The rotating top of a drone motor joins shaft, magnet ring and propeller, and should also draw cooling air through the windings, at up to 7,500 rpm and 0.95 N·m. Taking heights from the motor's mounting face, the shaft offers an 8 mm collar ending at 26.5 mm and a 6.53 mm press seat above it. The steel ring is 42 mm outside and 38.4 mm in bore, with its top at 26.5 mm. Inside it, fourteen magnets, each spanning 21°, end at 23 mm and must be spaced and stopped. The fixed stator is 35 mm across up to 23 mm, and its coils, within a 33 mm circle, reach 25.2 mm. A glass-filled nylon propeller hub, 22 mm across, sits at 33 mm, is clamped with 2.1 kN and must not slip. Grit and dust are normal; 1,600 are wanted yearly.

Every fit here is round the axis, so the cover is turned from 7075-T6 bar, milled for its slots, tumbled and anodised.

The spigot is 0.05 mm larger than the ring's bore and unbroken, so it presses evenly. Below it a comb of fourteen gaps reaches 3 mm down between the magnets: it spaces them, stops their ends and takes their torque, so the glue does not carry it alone. Its 36 mm bore runs 0.5 mm clear of the stator.

The top is closed against grit. Eight ribs under it act as a fan, and a disc cutter opens the pockets between them through the rim, just above the ring. The pockets end inside the spigot, which leaves it whole.

The propeller seat is 20 mm across, with 40 radial serrations 0.3 mm deep. The flats between them press on the nylon hub with about 20 MPa, too little to bite into it, so friction holds it: 2.1 kN at a mean radius of 8 mm and a coefficient of 0.2 gives 3.4 N·m, against 0.95 N·m. A shallow relief round the bore keeps the contact out toward the rim, where it resists torque best.

The part in FreeCAD (millimetres):

```python
"""Bell cover. Closed top with a serrated propeller seat; the ribs under it throw cooling air out through the rim. Its unbroken spigot is pressed into the flux ring,
and ends in a comb that pilots the ring, spaces and stops the magnets, and takes their torque."""

import math
import FreeCAD as App
import Part
from FreeCAD import Vector

LEAD_IN = 0.3
BELL_D = 42
RING_TOP = 26.5
RING_WALL = 1.8
RING_BORE = BELL_D - 2 * RING_WALL
RIM_Z, CONE_Z, SEAT_Z, SEAT_D, SEAT_FOOT_D, SEAT_RELIEF = 30.3, 31.6, 33, 20, 21, (11, 0.4)
SERRATIONS, SERRATION_DEPTH = 40, 0.3  # radial teeth on the propeller seat
FAN_RIBS, FAN_RIB_W, FAN_Z, FAN_ROUND = 8, 4.6, 29.2, 1.6
FAN_END_X, SLOT_CUTTER_D, SLOT_CUTTER_W, SLOT_CUTTER_R = 17.2, 12, 2.8, 21.5  # the pockets end inside the spigot; a disc cutter opens them through the rim
SPIGOT_BORE, RING_PRESS, GLUE_PLAY, COMB_L, COMB_PLAY = 36, 0.05, 0.08, 3, 0.05
STATOR_Z = 8
STATOR_L = 15
POLES = 14
POLE_ARC = 21
MAGNET_TOP = STATOR_Z + STATOR_L
COMB_Z = MAGNET_TOP - COMB_L
HUB_BORE = 6.5


def turned(x, y, angle):
    c, s = math.cos(math.radians(angle)), math.sin(math.radians(angle))
    return x * c - y * s, x * s + y * c


def outline(corners):
    """A face through corners (x, y, z)."""
    points = [Vector(*c) for c in corners]
    return Part.Face(Part.makePolygon(points + points[:1]))


def lathed(profile):
    """A solid of revolution about z through points (radius, z)."""
    return outline([(r, 0, z) for r, z in profile]).revolve(Vector(0, 0, 0), Vector(0, 0, 1), 360)


def around(shape, count):
    """Copies of a shape, evenly spaced about z."""
    return [shape.rotated(Vector(0, 0, 0), Vector(0, 0, 1), 360 * k / count) for k in range(count)]


def fan_pocket():
    """The room between two ribs of the bell cover, about +x."""
    half = math.pi / FAN_RIBS
    apex = FAN_RIB_W / 2 / math.sin(half)
    side = (FAN_END_X - apex) * math.tan(half)
    corners = [(FAN_END_X, -side, RING_TOP), (FAN_END_X, side, RING_TOP), (apex, 0, RING_TOP)]
    pocket = outline(corners).extrude(Vector(0, 0, FAN_Z - RING_TOP))
    return pocket.makeFillet(FAN_ROUND, [e for e in pocket.Edges if e.BoundBox.ZLength > 1])


def magnet_slot(inner, outer):
    """The gap in the comb that takes one magnet, about +x, between two distances from the axis."""
    corners = [turned(r, side * COMB_PLAY, side * POLE_ARC / 2) for r, side in ((inner, -1), (outer, -1), (outer, 1), (inner, 1))]
    return outline([(x, y, COMB_Z) for x, y in corners]).extrude(Vector(0, 0, COMB_L))


def serration():
    """One groove of the propeller seat, along +x from the relief to the foot of the seat."""
    start, z = SEAT_RELIEF[0] / 2, SEAT_Z - SERRATION_DEPTH
    groove = outline([(start, 0, z), (start, 0.4, z + 0.4), (start, -0.4, z + 0.4)])
    return groove.extrude(Vector(SEAT_FOOT_D / 2 - start, 0, 0))


bore, rim, spigot, pilot = HUB_BORE / 2, BELL_D / 2, (RING_BORE + RING_PRESS) / 2, (RING_BORE - GLUE_PLAY) / 2
cover = lathed([(bore + LEAD_IN, RING_TOP), (SPIGOT_BORE / 2, RING_TOP), (SPIGOT_BORE / 2, COMB_Z), (pilot - LEAD_IN, COMB_Z), (pilot, COMB_Z + LEAD_IN),
                (pilot, MAGNET_TOP - LEAD_IN), (spigot, MAGNET_TOP), (spigot, RING_TOP), (rim, RING_TOP), (rim, RIM_Z - 0.4), (rim - 0.4, RIM_Z), (SEAT_FOOT_D / 2, CONE_Z), (SEAT_D / 2, SEAT_Z),
                (SEAT_RELIEF[0] / 2 + SEAT_RELIEF[1], SEAT_Z), (SEAT_RELIEF[0] / 2, SEAT_Z - SEAT_RELIEF[1]), (bore, SEAT_Z - SEAT_RELIEF[1]), (bore, RING_TOP + LEAD_IN)])
cover = cover.cut(around(fan_pocket(), FAN_RIBS))
slot_cutter = Part.makeCylinder(SLOT_CUTTER_D / 2, SLOT_CUTTER_W, Vector(SLOT_CUTTER_R, 0, FAN_Z - SLOT_CUTTER_W))
cover = cover.cut(around(slot_cutter, FAN_RIBS)).removeSplitter()
cover = cover.cut(around(magnet_slot(SPIGOT_BORE / 2 - 1, rim), POLES))
cover = cover.cut(around(serration(), SERRATIONS))

result = cover.removeSplitter()
Part.show(result)
```
